An air cylinder lifts one end of a transfer beam by 30 mm, and this part carries its push up to the beam's lift block. With the piston's shoulder as zero, the block's underside is 292.25 mm above. The piston ends in an M6 stud 12 mm long, and an M6 screw reaches 9.75 mm down from the block.

A lever that keeps both ends of the beam level must be driven from a height of 23 mm, by a 6 mm dowel. The lever is 12.7 mm thick, and its middle lies 15.15 mm to one side of the push axis. One cylinder gives up to 340 N, all of which reaches the lever if the other end jams. The air is slightly oily. Output is 120 a year.

Compression hardly matters here. A 12.7 mm rod of this length buckles only near 28 kN, against 340 N. The diameter comes from the ends and the lever instead: it leaves 3.35 mm of wall round an M6 thread, and 2.45 mm between the rod and the lever's near face.

I saw ground stainless bar a little long, and face both ends square in the lathe to 292.25 mm. An end only 0.1 mm out of square across its 12.7 mm would put the other end 2.3 mm off the piston's axis. The ground outside needs no turning and no coating. Both ends are tapped M6, 14 mm deep, for the piston's stud and the block's screw.

The cross hole is reamed for a pressed 6 mm dowel, 23 mm above the lower end. The lower thread's drilling stops at 17 mm, so 3 mm of steel remains between the two.

If the other end jams, the lever bends the rod with 340 × 15.15 = 5.2 N m. At the cross hole about 64 mm³ of section modulus is left, so the stress is 80 MPa, which 303 carries easily.

The model, in build123d:

```python
"""Push rod. z = 0 is its upper end, at the lift block's underside; the piston's shoulder, the brief's zero, lies at z = -292.25."""

from build123d import *

X, Y, Z = Vector(1, 0, 0), Vector(0, 1, 0), Vector(0, 0, 1)
BED = 650
LIFT_STROKE = 30
LINK_Z = 745
ROD_PIN_Z = LINK_Z + LIFT_STROKE / 2
LIFTER_H = 51
LIFTER_ROD = 36
BEAM_Z = 1074
MINI_H = 13
LIFT_TOP = BEAM_Z - MINI_H
LIFT_BLOCK_T = 31.75
LIFT_LOW = LIFT_TOP - LIFT_BLOCK_T
LEAD_IN = 0.5  # chamfer at the mouth of a bored seat
THREAD = {3: (0.5, 3.4), 4: (0.7, 4.5), 5: (0.8, 5.5), 6: (1, 6.6), 8: (1.25, 9), 10: (1.5, 11), 12: (1.75, 13.5), 16: (2, 17.5)}
LONG_DOWEL = (6, 30)
DOWEL_FIT = 0.02
FEATURES = []  # a record of the holes


def at(point, z=Z, x=None):
    """A place at a point, with its z axis and, if it matters, its x axis."""
    z = Vector(z)
    return Plane(origin=Vector(point), x_dir=Vector(x) if x is not None else (Y if abs(z.X) > 0.9 else X), z_dir=z).location


def rods(points, along, d, length, mode=Mode.ADD):
    with Locations(*[at(p, along) for p in points]):
        Cylinder(d / 2, length, align=(Align.CENTER, Align.CENTER, Align.MIN), mode=mode)


def drilled(points, along, d, depth, **how):
    """Plain holes; how: ream=True or bore=True for a fit, flat=True for a counterbore, jig=True where the laser must leave them."""
    FEATURES.extend({"at": Vector(p), "along": Vector(along), "d": d, "depth": depth, **how} for p in points)
    rods(points, along, d, depth, Mode.SUBTRACT)
    if how.get("bore"):
        with Locations(*[at(p, along) for p in points]):
            Cone(d / 2 + LEAD_IN, d / 2, LEAD_IN, align=(Align.CENTER, Align.CENTER, Align.MIN), mode=Mode.SUBTRACT)


def tapped(points, along, size, depth, blind=False, pitch=None):
    """Threads at their major diameter; a blind one is drilled three pitches deeper."""
    pitch = pitch or THREAD[size][0]
    core, deep = round(size - pitch + 0.001, 1), depth + 3 * pitch * blind
    FEATURES.extend({"at": Vector(p), "along": Vector(along), "d": core, "depth": deep, "tap": size, "pitch": pitch, "tap_depth": depth, "blind": blind} for p in points)
    rods(points, along, size, depth, Mode.SUBTRACT)
    if blind:
        rods(points, along, core, deep, Mode.SUBTRACT)


def dowelled(points, along, pin, depth, press=False, blind=False):
    """Reamed for a dowel that is pressed in, or that slides in; a blind hole goes 2 beyond its end."""
    drilled(points, along, pin[0] + (-0.01 if press else DOWEL_FIT), depth + 2 * blind, ream=True, blind=blind)


PUSH_ROD_D, PUSH_ROD_L = 12.7, LIFT_LOW - BED - LIFTER_H - LIFTER_ROD

with BuildPart() as part:
    rods([(0, 0, -PUSH_ROD_L)], Z, PUSH_ROD_D, PUSH_ROD_L)
    tapped([(0, 0, 0)], -Z, 6, 14, blind=True)
    tapped([(0, 0, -PUSH_ROD_L)], Z, 6, 14, blind=True)
    dowelled([(PUSH_ROD_D / 2, 0, ROD_PIN_Z - LIFT_LOW)], -X, LONG_DOWEL, PUSH_ROD_D, press=True)

result = part.part
```
